- One at each end holds a row of six battery cells apart in a mower's pack. Both ends should use the same part.
- Datum: y up from the cells' axes, z inward from the cells' ends, x along the row from its middle.
- Cells: 18.4 mm across, 65 long, 45 g each, 19.8 apart.
- Links: welded across the cells' ends on y 0 after the holder is on; 8 mm wide, 0.3 thick.
- Circuit board over the cells: 112 mm long, 1.6 thick, underside at y 12.5. Its edge lies at z 6.5 and must be held.
- Case: floor at y −12, side walls 121.6 apart in x, pegs of its lid at y 18.15, ribs at z −2.5.
- Jolts from lawn edges; up to 60 °C. It must not feed a fire if a cell fails.
- 200,000 a year.

A failed cell gets very hot, so the material is a flame-retardant PC-ABS. It keeps its shape at 60 °C and moulds accurately.

The holder is a block 121 mm long, about 30 high and 12 deep. Six sockets grip the cells for 10 mm. They are 18.5 mm across at the bottom and widen to 18.8 at the mouth, so the cells enter easily and then sit without rattling. Between neighbours 1 to 1.3 mm of plastic remains.

A 2 mm floor stops the cells. A slot 9 mm wide runs through it along the row, so the links can be welded from outside. A groove above the cells takes the board's edge 3.5 mm deep, which saves screws.

Small cored holes between the sockets keep the walls even. The case's floor, walls, ribs and lid pegs hold the block on every side. Everything is symmetrical along x, so one mould serves both ends.

CAD program (build123d, mm):

```python
"""Cell holder. x along the row, y up from the cells' axes, z toward the cells' middle from their ends."""

import math
from build123d import *

DRAFT = 1
LEAN = math.tan(math.radians(DRAFT))
PCB = 1.6


def shape(points, plane=Plane.XZ, radius=0):
    """A polygon on a plane, with rounded corners if a radius is given."""
    face = Face(Wire.make_polygon([(u, v, 0) for u, v in points]))
    return plane * (face.fillet_2d(radius, face.vertices()) if radius else face)


def plate(w, l, r, z, at=(0, 0)):
    """A level rectangle with round corners."""
    return shape([(at[0] + i * w / 2, at[1] + j * l / 2) for i, j in ((-1, -1), (1, -1), (1, 1), (-1, 1))], Plane.XY.offset(z), r)


def block(w, l, r, root, tip, at=(0, 0), lean=LEAN):
    """A drafted block, w by l at its tip."""
    grow = lean * abs(tip - root)
    return Solid.make_loft([plate(w + 2 * grow, l + 2 * grow, r and r + grow, root, at).outer_wire(), plate(w, l, r, tip, at).outer_wire()], ruled=True)


def post(at, root, tip, d, lean=LEAN):
    """A drafted boss or cored hole, d across at its tip."""
    return Solid.make_cone(d / 2 + lean * abs(tip - root), d / 2, abs(tip - root), Plane((*at, root), z_dir=(0, 0, tip - root)))


def spun(points, at=(0, 0)):
    """A body of revolution about an upright axis, from its radii and heights."""
    return Solid.revolve(shape(points), 360, Axis.Z).moved(Location(at))


def cut(*tools):
    add(list(tools), mode=Mode.SUBTRACT)


CELLS, CELL_D, CELL_L, CELL_PITCH, CELL_Z = 6, 18.4, 65, 19.8, 101
PACK_TOP = 119
BMS_Z = 113.5
BMS_W = 52
BMS_L = 112
STRIP_W = 8
PACK_WALL = 2
PACK_Z = (87, 122, 124)
CELL_YS = [(k - (CELLS - 1) / 2) * CELL_PITCH for k in range(CELLS)]

top, foot, length, grip = PACK_TOP - CELL_Z, CELL_Z - PACK_Z[0] - PACK_WALL - 0.13, CELLS * CELL_PITCH + 2.2, CELL_D / 2 + 0.05
with BuildPart() as holder:
    add(block(length, top + foot, 4, 10, -2, (0, (top - foot) / 2), 0.6 * LEAN))
    cut(*(spun([(0, 0), (grip, 0), (grip, 2.8), (grip + 0.15, 10), (0, 10)], (y, 0)) for y in CELL_YS))
    cut(*(post((y + CELL_PITCH / 2, side * 8.3), 11, 0, 4.2) for y in CELL_YS[:-1] for side in (1, -1)), block(length - 10, STRIP_W + 1, 2, -3, 0.5))
    cut(block(BMS_L + 0.3, PCB + 0.15, 0, 11, CELL_L / 2 - BMS_W / 2 - 0.1, (0, BMS_Z + PCB / 2 - CELL_Z)))
    cut(block(BMS_L + 2, 4, 1, -3, CELL_L / 2 - BMS_W / 2 - 2.1, (0, top - 4.5)))

result = holder.part
```
